Dealers bolt different bodies onto a delivery cart's deck. This piece is what they bolt to, one on each side. Datum: z = 0 on the frame tube's top, x = 0 at its middle.

- Below: a 25.4 mm square steel tube with M5 rivet nuts at x = ±115 and ±340. Their heads are 7.9 mm across and stand 0.6 proud.
- Bodies are held by M6 slot nuts for 8 mm slots, 16 mm wide, at varying places along x. They sit on the deck's top at z = 18.
- Deck sheet: 1.5 mm thick, with an opening of 45 x 871 mm. Its edges need support and a seal against rain, which must drain beyond x = ±112, as electronics lie below the stretch between.
- Walls at x = ±112 leave a gap 45 mm wide, and 67 mm above z = 11.5.
- Load: 500 N down.
- 300 a year.

The same profile is needed along the whole length: a slot, a ledge for the deck and a drain. An extrusion gives all three at once, and 6063-T6 suits such thin-walled shapes. It is sawn to 868 mm and drilled.

The body is 42 mm wide and 18 high, so its top is flush with the deck. The slot is 8.2 mm wide under 3 mm lips, with a 17 mm chamber for the nuts. Two hollows beside it leave 2.5 mm walls.

Ledges widen it to 64 mm. Each has a gutter 2 mm deep, where 3 mm foam tape is squeezed by a third. Water that gets in runs out at the rail's ends, far beyond the electronics.

M5 screws go down through 9.5 mm holes onto the slot's floor, and a groove 0.6 mm deep underneath takes the rivet nuts' heads. The screws' heads block the chamber, so slot nuts go in first.

The part in CadQuery (millimetres):

```python
"""Deck rail."""

import cadquery as cq

SKIN_T = 1.52
CLEAR = {3: 3.4, 4: 4.5, 5: 5.5, 6: 6.6, 8: 9, 10: 11}
SIDES = (-1, 1)
DECK_Z = 385
RAIL_L = 868
RAIL_W = 42
RAIL_LIP_W = 64
RAIL_LIP_T = 4.5
TAPE_GAP = 2
RAIL_TAPE_Y = 25.5
SLOT_W, SLOT_ROOM, SLOT_LIP, SLOT_FLOOR = 8.2, 17, 3, 7  # slot 8 for M6 slot nuts
RAIL_SCREWS_X, RAIL_ACCESS, RIVET_NUT_HEAD = (-340, -115, 115, 340), 9.5, 0.6
FRAME_Z = 367

h = DECK_Z - FRAME_Z

pockets = (
    cq.Sketch()
    .push([(-14.75, h / 2), (14.75, h / 2)])
    .rect(7.5, h - 5)
    .reset()
    .vertices()
    .fillet(1.5)
    .reset()
)

rail = (
    cq.Workplane("YZ")
    .rect(RAIL_W, h, centered=(True, False))
    .extrude(RAIL_L / 2, both=True)
    # the deck lies on these lips
    .moveTo(0, h - SKIN_T - RAIL_LIP_T)
    .rect(RAIL_LIP_W, RAIL_LIP_T, centered=(True, False))
    .extrude(RAIL_L / 2, both=True)
    # a gutter with the foam tape: it drains at the rail's ends, away from the electronics
    .pushPoints([(s * RAIL_TAPE_Y, h - SKIN_T - TAPE_GAP / 2) for s in SIDES])
    .rect(2 * RAIL_TAPE_Y - RAIL_W, TAPE_GAP)
    .cutThruAll()
    .moveTo(0, SLOT_FLOOR)
    .rect(SLOT_ROOM, h - SLOT_LIP - SLOT_FLOOR, centered=(True, False))
    .cutThruAll()
    .moveTo(0, SLOT_FLOOR)
    .rect(SLOT_W, h, centered=(True, False))
    .cutThruAll()
    .edges("|X")
    .fillet(0.5)
)

rail = rail.cut(cq.Workplane("YZ").placeSketch(pockets).extrude(RAIL_L / 2, both=True))
rail = rail.cut(cq.Workplane("XY").box(RAIL_L, 10, 2 * RIVET_NUT_HEAD))  # takes the rivet nuts' heads

result = (
    rail.copyWorkplane(cq.Workplane("XY", origin=(0, 0, h)))
    .pushPoints([(x, 0) for x in RAIL_SCREWS_X])
    .cboreHole(CLEAR[5], RAIL_ACCESS, SLOT_LIP + 1)
)
```
